The loaded lever inside a clamp's trigger. Datum: its pivot pin, y up, x forward.

- Pivot: 8 mm hardened pin, through the lever.
- Output: presses a pair of flat steel plates rearward, 14 mm below the pivot, with at least 3,100 N. The plates' heads are 14 mm wide and tilt by about 2°.
- A bar 8 mm wide and 22 mm high runs fore and aft, its axis 43 mm below the pivot, straight through the lever's path.
- Input: up to 450 N from the fingers, 133 mm below the pivot, through a plastic grip held by two 3 mm pins at (7, -110) and (7, -149.5).
- Swing: 19°, starting 8° forward of upright.
- The floor window is 14.2 mm wide.
- 50,000 a year, each good for at least 5,000 full squeezes.

The bar is in the way, so the lever is a fork: two legs with 9 mm between them pass the 8 mm bar. Below it a web joins them into a channel, starting 60 mm below the pivot.

Folded from 2 mm C45 sheet, it is 13 mm wide and fits the window. A progressive die pierces, trims and folds it; the inside bend radius of 3 mm is 1.5 times the thickness.

The weakest section is just above the web, where the two legs are 10 mm deep. There 450 × 75 / (4 × 10² / 6) gives about 500 MPa, so the piece is hardened. Higher up the legs widen to over 20 mm at the noses.

Each nose has a 12 mm radius, which slides on the plate as it tilts instead of digging in with a corner. The pivot hole is 8.3 mm. A 2 mm radius leads from the legs into the web.

The model, in OpenSCAD:

```openscad
// Trigger core.

$fn = 96;
eps = 0.01;

RIVETS = [[7, -110], [7, -149.5]];
RIVET_D = 3;
CORE_T = 2;
CORE_GAP = 9;
CORE_BEND_R = 3;
CORE_NOTCH_R = 2;
CORE_PLAY = 0.3;
CORE_REAR = 2.5;
CORE_FRONT = 17.5;
CORE_WEB_TOP = -60;
CORE_FOOT = -164;
CORE_FLAT = CORE_FRONT - CORE_T - CORE_BEND_R;
CORE_LEG = [
    [CORE_FLAT, CORE_FOOT],
    [CORE_FLAT, CORE_WEB_TOP],
    [CORE_FLAT, -14, 30],
    [6.5, 8, 8],
    [-7, 8, 8],
    [-10.8, -15, 12],
    [CORE_REAR, -57, 30],
    [CORE_REAR, CORE_FOOT, 2]
];
PIVOT_D = 8;

function xy(c) = [c[0], c[1]];
function unit(v) = v / norm(v);

// The arc of radius r that rounds corner p between its neighbours a and b.
function corner_arc(a, p, b, r) =
    let (
        u = unit(a - p),
        v = unit(b - p),
        half = acos(u * v) / 2,
        centre = p + unit(u + v) * r / sin(half),
        from = p + u * r / tan(half) - centre,
        start = atan2(from[1], from[0]),
        turn = 180 - 2 * half,
        side = u[1] * v[0] - u[0] * v[1] > 0 ? 1 : -1,
        steps = ceil(turn / 2)
    )
    [for (i = [0 : steps])
        let (angle = start + side * turn * i / steps)
        centre + r * [cos(angle), sin(angle)]];

// A polygon through corners [x, y], rounded where they are [x, y, radius].
module outline(corners) {
    n = len(corners);
    polygon([
        for (i = [0 : n - 1])
            let (c = corners[i])
            each len(c) == 3
                ? corner_arc(xy(corners[(i + n - 1) % n]), xy(c), xy(corners[(i + 1) % n]), c[2])
                : [c]
    ]);
}

module strip(x0, x1, y0, y1, r) {
    outline([[x0, y0, r], [x1, y0, r], [x1, y1, r], [x0, y1, r]]);
}

// Section of a bar along the web, from x = 0 forward, with its front corners
// rounded; it reaches back by overlap.
module bend(radius, height, overlap) {
    outline([
        [-overlap, -height / 2],
        [radius, -height / 2, radius],
        [radius, height / 2, radius],
        [-overlap, height / 2]
    ]);
}

module leg() {
    difference() {
        outline(CORE_LEG);
        circle(d = PIVOT_D + CORE_PLAY);
        for (p = RIVETS)
            translate(p) circle(d = RIVET_D);
    }
}

module legs() {
    for (side = [0, 1])
        mirror([0, 0, side])
            translate([0, 0, CORE_GAP / 2])
                linear_extrude(CORE_T) leg();
}

module web() {
    translate([CORE_FLAT, CORE_WEB_TOP + CORE_NOTCH_R, 0])
        rotate([90, 0, 0])
            linear_extrude(CORE_WEB_TOP + CORE_NOTCH_R - CORE_FOOT)
                difference() {
                    bend(CORE_BEND_R + CORE_T, CORE_GAP + 2 * CORE_T, eps);
                    bend(CORE_BEND_R, CORE_GAP, 2 * eps);
                }
}

// the legs leave the web with a radius
module notch() {
    linear_extrude(2 * CORE_GAP, center = true)
        strip(CORE_FLAT, CORE_FRONT + 5, CORE_WEB_TOP, CORE_WEB_TOP + 10, CORE_NOTCH_R);
}

union() {
    legs();
    difference() {
        web();
        notch();
    }
}
```
